The hinged lid of an electric melting furnace needs an insulating filling, 3,000 a year, that faces a chamber at up to 1,150 °C and lets fumes reach a 10 mm hole in the middle of the lid's steel cup. Heights count from the lid's underside: the cup is 113 mm across inside, with its ceiling at 41.5 mm and a 3 mm corner radius there, and a 1 mm steel ring with a 100.8 mm bore closes it from below and bears the lid on its seat. Three pointed 2.9 mm tapping screws, 8 mm up, hold the ring to the cup and reach 3.6 mm inside the cup's wall. The filling covers a crucible head 76 mm across and 21 mm high, which may hang 3 mm off centre, and has to swing clear of it about a hinge pin 95.5 mm behind the lid's centre and 24 mm up.

The filling must insulate, keep its shape round a hollow and swing past the crucible. Ceramic fibre board does this where blanket would sag, and the 41.5 mm height can be routed from one 50 mm board.

- **Fit:** the body is 112.2 mm across, 0.4 mm a side inside the cup. A lip 100 mm across and 1 mm high drops into the ring's bore. It ends flush, so steel takes the lid's fall, and the shoulder lies on 5.7 mm of ring. The ring's three screws pierce the board 3.2 mm deep as they are driven, where its wall is 9 mm thick; it is soft enough to need no holes for them.
- **Hollow:** 28 mm deep, it leaves 7 mm over the head and 13.5 mm of board above.
- **Mouth:** at 96 mm across, its rear edge swings 53.2 mm from the pin (√(47.5² + 24²)). A head hanging 3 mm to the rear stays over 54 mm away. A 90 mm mouth would swing at 55.9 mm and strike it.
- **Taper:** the hollow narrows to 90 mm, which thickens the side wall from 8 to 11 mm.

A 10 mm hole continues the cup's vent.

The model, in build123d:

```python
"""Liner. Its lip lies flush in the lid ring, which takes the lid's fall."""

from build123d import *

RING_PLAY = 0.4
LID_D = 116
LID_H = 43
LID_T = 1.5
LID_R = 3
LID_VENT = 10
LINER_D, LINER_MOUTH, LINER_BORE, LINER_DEPTH, LINER_R = 100, 96, 90, 28, 4  # the mouth swings clear of a crucible that hangs 3 off centre
LID_RING_T = 1
LOW = (Align.CENTER, Align.CENTER, Align.MIN)
LINER_BODY, LINER_H = LID_D - 2 * (LID_T + RING_PLAY), LID_H - LID_T

with BuildPart() as liner:
    Cylinder(LINER_D / 2, LID_RING_T, align=LOW)
    with Locations((0, 0, LID_RING_T)):
        Cylinder(LINER_BODY / 2, LINER_H - LID_RING_T, align=LOW)
    fillet(liner.edges().sort_by(Axis.Z)[-1], LID_R)
    Cone(LINER_MOUTH / 2, LINER_BORE / 2, LINER_DEPTH, align=LOW, mode=Mode.SUBTRACT)
    fillet(liner.edges().filter_by_position(Axis.Z, LINER_DEPTH, LINER_DEPTH), LINER_R)
    Hole(LID_VENT / 2)

result = liner.part
```
